- The lid over a UAV's battery, opened by finger at every pack change. It also lets in cooling air for the equipment.
- x is aft of the wing's leading edge (z 130); mm.
- The hatchway runs from x −189 to −18. Its sill climbs from z 122 to 141 and is 6 wide.
- The lid continues the fuselage's skin: crown at z 142 near the front, 168 at the rear.
- Front catch: a spring tongue, 9 wide, that reaches 15 aft of the seam, 3.5 under the crown. Only its foot, the rear 8.4, is bonded; the rest stays free to spring.
- Rear catch: a bolt with an 8 x 5 knob that slides 5 forward. It runs in a bonded guide 15 wide that ends 34.5 from the rear edge.
- To open, the rear end is lifted. The lid must also go on rear end first, its front swinging down by 12°.
- Full sun, 0 to 40 °C; 50 a year.

A lid in full sun that must stay light is printed in ASA, 0.9 mm thick. It stands on its front edge with a wide brim, and only the lip of the air inlet needs support.

Outside the hatchway the lid is left solid, which makes a rim that rests on the 6 mm sill. Each end stops 0.4 mm short of the fuselage. The front end is bevelled inside, because without that it would jam on the frame as the lid tilts.

Tongue and guide need flat seats under a curved crown, so two pads 16 mm wide fill the skin to 3.5 mm deep. A slot 13.4 x 5.4 mm lets the knob travel its 5 mm.

The inlet is a flush ramp 29 mm long. It widens from 9 to 20 mm as it sinks to about 7 mm, so nothing stands out of the skin.

The model, in build123d:

```python
"""Front hatch."""

import math
from collections import namedtuple
from functools import cache
from build123d import *

WALL = 0.9
RIB = 0.9  # wall of the inlet's duct
FAR = 400  # reaches past any section
NOSE_X, NOSE_Z = -274, 72
HULL_ROWS = [  # x, half width, top, bottom
    (-245, 38, 116, 44), (-193, 58, 142, 33), (-110, 69, 161, 25), (-18, 71, 168, 19), (105, 70, 167, 16),
    (297, 65, 157, 25), (482, 49, 144, 54), (610, 32, 135, 83), (700, 18, 129, 104), (733, 12, 127, 111)]
BACK_FULL, BELLY_FULL = 2.1, 2.5  # 2 is an ellipse, more is fuller
Hatch = namedtuple("Hatch", "x0 x1 z0 z1 bolt_aft")  # ends, height of the sill there, the end that has the bolt
FRONT_HATCH, MIDDLE_HATCH, REAR_HATCH = HATCHES = (Hatch(-189, -18, 122, 141, True), Hatch(60, 297, 149, 138, False), Hatch(356, 482, 137, 132, False))
HATCH_GAP = 0.4
SILL_W = 6
INLET_X, INLET_L, INLET_W0, INLET_W1, INLET_DEEP = -170, 29, 9, 20, 7
PAD_DEEP, PAD_W = 3.5, 16  # flat seat under the crown for tongue and bolt guide
TONGUE_L = 15
BOLT_L = 20
BOLT_THROW = 5
BOLT_PLAY = 0.2
KNOB_AT = 3
KNOB_L = 8
KNOB_W = 5
SPRING_FITTED = 16
SPRING_NEST = 4
SPRING_START = BOLT_L - SPRING_NEST
GUIDE_END = SPRING_START + SPRING_FITTED + 2.5
SPAN = Vector(0, 1, 0)


def brick(x0, x1, y0, y1, z0, z1):
    return Solid.make_box(abs(x1 - x0), abs(y1 - y0), abs(z1 - z0), Plane((min(x0, x1), min(y0, y1), min(z0, z1))))


def side_prism(outline, y0, y1):
    """An outline in x and z, drawn out along y."""
    return Solid.extrude(Face(Wire.make_polygon([(x, y0, z) for x, z in outline])), (0, y1 - y0, 0))


def plan_prism(outline, z0, z1):
    """An outline in x and y, drawn out along z."""
    return Solid.extrude(Face(Wire.make_polygon([(x, y, z0) for x, y in outline])), (0, 0, z1 - z0))


def curve(point, t0, t1, steps):
    """A spline through point(t), with its true direction at both ends."""
    ts, dt = [t0 + (t1 - t0) * k / steps for k in range(steps + 1)], (t1 - t0) / steps * 1e-3
    ends = [(point(t0 + dt) - point(t0)) * 1e3, (point(t1) - point(t1 - dt)) * 1e3]
    return Edge.make_spline([point(t) for t in ts], ends, parameters=list(range(steps + 1)), scale=False)


def frame_at(origin, x_dir, z_dir):
    return Plane(origin, x_dir, z_dir).location


@cache
def hull_lines():
    rows = [(NOSE_X, 0, NOSE_Z, NOSE_Z), *HULL_ROWS]
    return Edge.make_spline([Vector(*row[1:]) for row in rows], parameters=[math.sqrt(row[0] - NOSE_X) for row in rows]).geom_adaptor()


def hull_at(x, inset=0.0):
    """Half width, top and bottom at x, of the surface that lies inset under the skin."""
    here, beyond = (hull_lines().Value(math.sqrt(at - NOSE_X)).Coord() for at in (x, x + 0.01))
    return [a - way * inset * math.hypot(1, (b - a) / 0.01) for a, b, way in zip(here, beyond, (1, 1, -1))]


def oval_point(x, half, top, bottom, angle, full):
    c, s = math.cos(math.radians(angle)), math.sin(math.radians(angle))
    r = (abs(c) ** full + abs(s) ** full) ** (-1 / full)
    return Vector(x, half * r * c, (top + bottom) / 2 + (top - bottom) / 2 * r * s)


def oval(x, half, top, bottom, fulls=(BACK_FULL, BELLY_FULL)):
    return Wire([curve(lambda a: oval_point(x, half, top, bottom, a, full), start, start + 180, 10) for start, full in zip((0, 180), fulls)])


def hull_width(x, z):
    """Half width of the back at height z."""
    half, top, bottom = hull_at(x)
    return half * (1 - abs((2 * z - top - bottom) / (top - bottom)) ** BACK_FULL) ** (1 / BACK_FULL)


def hull(x0, x1, inset=0.0, sections=6):
    u0, u1 = math.sqrt(x0 - NOSE_X), math.sqrt(x1 - NOSE_X)
    xs = [NOSE_X + (u0 + (u1 - u0) * k / (sections - 1)) ** 2 for k in range(sections)]
    return Solid.make_loft([oval(x, *hull_at(x, inset)) for x in xs])


def sill_z(hatch, x):
    return hatch.z0 + (hatch.z1 - hatch.z0) * (x - hatch.x0) / (hatch.x1 - hatch.x0)


def over_sill(hatch, low, high=FAR, past=0.0, half=FAR):
    """What lies between two heights over a hatch's sill."""
    ends = (hatch.x0 - past, hatch.x1 + past)
    return side_prism([(x, sill_z(hatch, x) + low) for x in ends] + [(x, sill_z(hatch, x) + high) for x in ends[::-1]], -half, half)


def hatchway(hatch, low, high, past=0.0):
    """The opening that the sill and the hatch's rim leave."""
    xs = [hatch.x0 - past + (hatch.x1 - hatch.x0 + 2 * past) * k / 6 for k in range(7)]
    edge = [(x, hull_width(x, sill_z(hatch, x)) - SILL_W) for x in xs]
    return plan_prism(edge + [(x, -y) for x, y in edge[::-1]], 0, FAR) & over_sill(hatch, low, high, past + 1)


def crown(x, way, length):
    """A place on the back at x, whose X runs toward way along the skin and whose Z points out."""
    here, there = Vector(x, 0, hull_at(x)[1]), Vector(x + way * length, 0, hull_at(x + way * length)[1])
    along = (there - here).normalized()
    return frame_at(here, along, along.cross(SPAN * way))


def bolt_place(hatch):
    return crown(hatch.x1, -1, GUIDE_END) if hatch.bolt_aft else crown(hatch.x0, 1, GUIDE_END)


def tongue_place(hatch):
    """Moved along the skin until the seat under it starts at the seam."""
    place = crown(hatch.x0, 1, TONGUE_L) if hatch.bolt_aft else crown(hatch.x1, -1, TONGUE_L)
    plane = Plane(place)
    return place * Pos(PAD_DEEP * plane.z_dir.X / plane.x_dir.X, 0, 0)


def eased_end(x, way):
    """A bevel inside a hatch's end, which lets that end swing clear of the fuselage."""
    return Solid.make_loft([oval(at, *hull_at(at, inset)) for at, inset in ((x - way * 0.2, WALL + 0.15), (x + way * SILL_W, WALL + SILL_W))], True)


def hatch_shell(hatch, x0, x1, inside, cuts):
    """A length of hatch with its rim. inside: pads and duct that stay in its room."""
    with BuildPart() as room:
        add(hull(x0 - 1, x1 + 1, WALL, 8))
        add(hatchway(hatch, -1, 40, 2), mode=Mode.INTERSECT)
        add(inside, mode=Mode.SUBTRACT)
    with BuildPart() as shell:
        add(hull(x0, x1, 0, 8))
        add(over_sill(hatch, 0, past=2), mode=Mode.INTERSECT)
        add(room.part, mode=Mode.SUBTRACT)
        add(cuts, mode=Mode.SUBTRACT)
    return shell.part


def pad(place, length):
    return place * side_prism([(-3, 2), (-3, -PAD_DEEP), (length, -PAD_DEEP), (length + PAD_DEEP + 2, 2)], -PAD_W / 2, PAD_W / 2)


def knob_slot(hatch):
    return bolt_place(hatch) * brick(KNOB_AT - 0.1, KNOB_AT + KNOB_L + BOLT_THROW + 0.3, -KNOB_W / 2 - BOLT_PLAY, KNOB_W / 2 + BOLT_PLAY, -PAD_DEEP - 1, 3)


def hatch_pads(hatch):
    return [pad(tongue_place(hatch), TONGUE_L), pad(bolt_place(hatch), GUIDE_END)]


def inlet(grow):
    """The flush air inlet: a ramp that widens as it sinks. Grown, it is the duct's outside."""
    end, place = INLET_L + (0 if grow else 0.01), crown(INLET_X, 1, INLET_L)
    plan = plan_prism([(-grow, -INLET_W0 / 2 - grow), (end, -INLET_W1 / 2 - grow), (end, INLET_W1 / 2 + grow), (-grow, INLET_W0 / 2 + grow)], -20, 3)
    return place * (plan & side_prism([(-2, 4), (-2, -0.3 - grow), (end + 1, -INLET_DEEP - grow), (end + 1, 4)], -20, 20))


hatch = FRONT_HATCH
x0, x1 = hatch.x0 + HATCH_GAP, hatch.x1 - HATCH_GAP

result = hatch_shell(hatch, x0, x1, [*hatch_pads(hatch), inlet(RIB)], [knob_slot(hatch), inlet(0), eased_end(x0, 1)])
```
